Twelve small idle rollers guide the tracks and belts of each pool cleaner, and each needs a fixed journal on the hull's outer wall; that makes 72,000 a year. With the wall's outer face as datum, the roller is 26 mm long, has a 14 mm bore and is centred 18 mm out. A rib 31.7 mm out keeps it from leaving. The wall is 3.4 to 4.3 mm thick and has a slot 4.7 mm wide for each journal. The slots' end centres are 10, 18 or 26 mm apart, for positions that are fixed, or set by ±4 or ±8 mm along the slot. The journal must not turn in the slot, and is set and locked from inside the hull. The slot has to stay covered in every position, since the hull is under suction. A belt presses with up to 104 N, 23.5 mm from the wall and about 20° off square to the slot. It all runs in pool water.

One shape has to suit all three slots, so the longest travel sizes the foot. The 26 mm slot ends 15.4 mm from its middle. With the stud slid 8 mm, a foot 48 mm long still reaches 16 mm and covers it. Two 4.4 mm pins, 10 mm apart, run in the slot and stop the stud from turning.

It is moulded in ASA. The journal is 13.8 mm at its root, and a collar holds the roller 4.7 mm off the wall. There the belt's load bends it by 104 N × 18.8 mm = 1.96 N m, about 7.7 MPa, which is low for ASA.

One 4.2 mm screw from inside clamps the foot in a blind hole 15.2 mm deep. The foot is 24 mm wide, so tipping pulls the screw with about 2.44 N m / 12 mm = 200 N. An 8 mm core, 13.8 mm deep from the free end, thins the journal's outer part to a wall of 2.6 to 2.9 mm. Round the screw's hole the wall stays about 5.2 mm thick, so it cools more slowly there and can sink or hold voids: the first mouldings are to be measured and cut open there. The mould parts under the foot, so no flash lies where the roller runs.

The part in CadQuery (millimetres):

```python
"""Guide stud. Its origin lies on the chassis' wall, with x along the slot, which its foot covers."""

import math
import cadquery as cq

WALL, DRAFT, RIB_DRAFT, SEAT_DRAFT = 3, 1, 0.6, 0.55
PILOT = 0.8  # of a thread-forming screw's diameter
CHASSIS_X = 169
TRACK_X = 173
TRACK_W = 28
MID_X = TRACK_X + TRACK_W / 2
GUIDE_L = 26
GUIDE_BORE = 14
STUD_PIN_PITCH, STUD_PIN_D, STUD_PIN_H, STUD_FOOT_L, STUD_FOOT_W = 10, 4.4, 2.8, 48, 24


def slope(degrees):
    return math.tan(math.radians(degrees))


def post(d, height, draft=RIB_DRAFT):
    """A round boss, or a core pin, of diameter d at its foot; a negative height hangs down."""
    direction = cq.Vector(0, 0, 1 if height > 0 else -1)
    cone = cq.Solid.makeCone(d / 2, d / 2 - abs(height) * slope(draft), abs(height), cq.Vector(0, 0, 0), direction)
    return cq.Workplane(obj=cone)


def seat(d, depth):
    """A core for a screw's or a bush's hole: it has draft, and the diameter d where it grips."""
    return post(d + min(abs(depth), 12) * slope(SEAT_DRAFT), depth, SEAT_DRAFT)


collar, tip = MID_X - GUIDE_L / 2 - 0.3 - CHASSIS_X, MID_X + GUIDE_L / 2 + 0.3 - CHASSIS_X
foot = cq.Sketch().rect(STUD_FOOT_L, STUD_FOOT_W).vertices().fillet(6)
pin = post(STUD_PIN_D, -STUD_PIN_H, DRAFT)

stud = (
    cq.Workplane("XY")
    .placeSketch(foot)
    .extrude(WALL, taper=DRAFT)
    # two pins run in the slot
    .union(pin.translate((-STUD_PIN_PITCH / 2, 0, 0)))
    .union(pin.translate((STUD_PIN_PITCH / 2, 0, 0)))
    .union(post(GUIDE_BORE + 3.5, collar))
    .union(post(GUIDE_BORE - 0.2, tip, 0.51).faces(">Z").edges().chamfer(0.8))
    .cut(seat(4.2 * PILOT, 15.2))
    .cut(post(8, 17.5 - tip).translate((0, 0, tip)))
)

result = stud
```
